Your part is pressed onto the head end of an ice screw's tube. It takes a crank's torque into the tube and stops the swivelling hanger from coming off. Heights run from the tube's shoulder toward the head.

- **Tube:** spigot ground to 16.5 mm, then nickel plated 0.01 mm thick; 1 mm wall; 0.2 mm root radius at a 17.3 mm shoulder.
- **Hanger:** turns just below 0. Its bore is 17.6 mm with a 0.3 mm chamfer, and it can push on your part with 7.9 kN, mostly on one side.
- **Crank:** 3 mm aluminium plate lying from 7 to 10 mm. Its hole is 19.75 mm round, cut by four flats 18.05 mm across. It brings 11.8 N m and mustn't slide toward the hanger.
- **Rim ring:** stands at 10 mm, backs your part and keeps the crank on.

It lives wet and cold. We build 10,000 a year, one in each.

The collar is turned from 42CrMo4 tube, hardened to 44 HRC, ground in the bore and nickel plated. It is 10 mm long and 19.6 mm across, so it overlaps the hanger's bore by 1 mm all round. Steel this hard, kept stretched by a press fit, can crack from the hydrogen that plating leaves in it. The collar is therefore baked at about 200 °C for 16 hours, starting within four hours of plating, and only then pressed on. It was tempered hotter than that, so it stays at 44 HRC.

The bore is ground 0.02 mm tight. Plating 0.01 mm thick on both faces makes that 0.06 mm, or at most 55 MPa of pressure. At a friction of 0.12 this holds 18 to 28 N m, allowing for the flats, against 11.8 N m. Ground size alone would hold 9 N m at most, so the plating thickness must be controlled. A 0.2 mm lead-in clears the spigot's root radius.

Four milled flats, 17.9 mm across, drive the crank. Two are 3.1 mm long, and their ends stop the crank with 0.1 mm to spare; the other two are 5.2 mm long. All run out at the head end, so a cutter passes freely. A shallow cove parts the flats from the rim that holds the hanger.

CAD program (CadQuery, mm):

```python
"""Drive collar: after plating it is baked against hydrogen cracking, and only then pressed on."""

import cadquery as cq

SPIGOT_D = 16.5
HEAD_L = 10
HEAD_D = 19.6
HEAD_GRIP, HEAD_LEAD = 0.02, 0.2  # a ground press fit, which the plating on both faces tightens further
COVE_D, COVE_Z, COVE_W, COVE_R = 18.2, 2.8, 2.8, 0.8  # a cove parts the rim that holds the hanger from the flats
FLATS_AF, FLATS_L, SEAT_W = 17.9, 5.2, 3.1  # two long flats, and two short ones against whose ends the crank stands

r = (SPIGOT_D - HEAD_GRIP) / 2
profile = (
    cq.Sketch()
    .polygon([
        (HEAD_D / 2, 0),
        (HEAD_D / 2, COVE_Z - COVE_W / 2),
        (COVE_D / 2, COVE_Z),
        (HEAD_D / 2, COVE_Z + COVE_W / 2),
        (HEAD_D / 2, HEAD_L),
        (r, HEAD_L),
        (r, HEAD_LEAD),
        (r + HEAD_LEAD, 0),
        (HEAD_D / 2, 0),
    ])
    # the three corners of the cove
    .vertices(cq.selectors.BoxSelector((SPIGOT_D / 2, HEAD_LEAD, -1), (HEAD_D, COVE_Z + COVE_W, 1)))
    .fillet(COVE_R)
    .reset()
)
collar = cq.Workplane("XZ").placeSketch(profile).revolve(360, (0, 0, 0), (0, 1, 0))

for angle, length in (0, FLATS_L), (90, SEAT_W):  # drive flats
    flats = (
        cq.Workplane("XY", origin=(0, 0, HEAD_L))
        .rarray(FLATS_AF + HEAD_D, 1, 2, 1)
        .rect(HEAD_D, HEAD_D)
        .extrude(-length)
        .rotate((0, 0, 0), (0, 0, 1), angle)
    )
    collar = collar.cut(flats)

result = collar
```
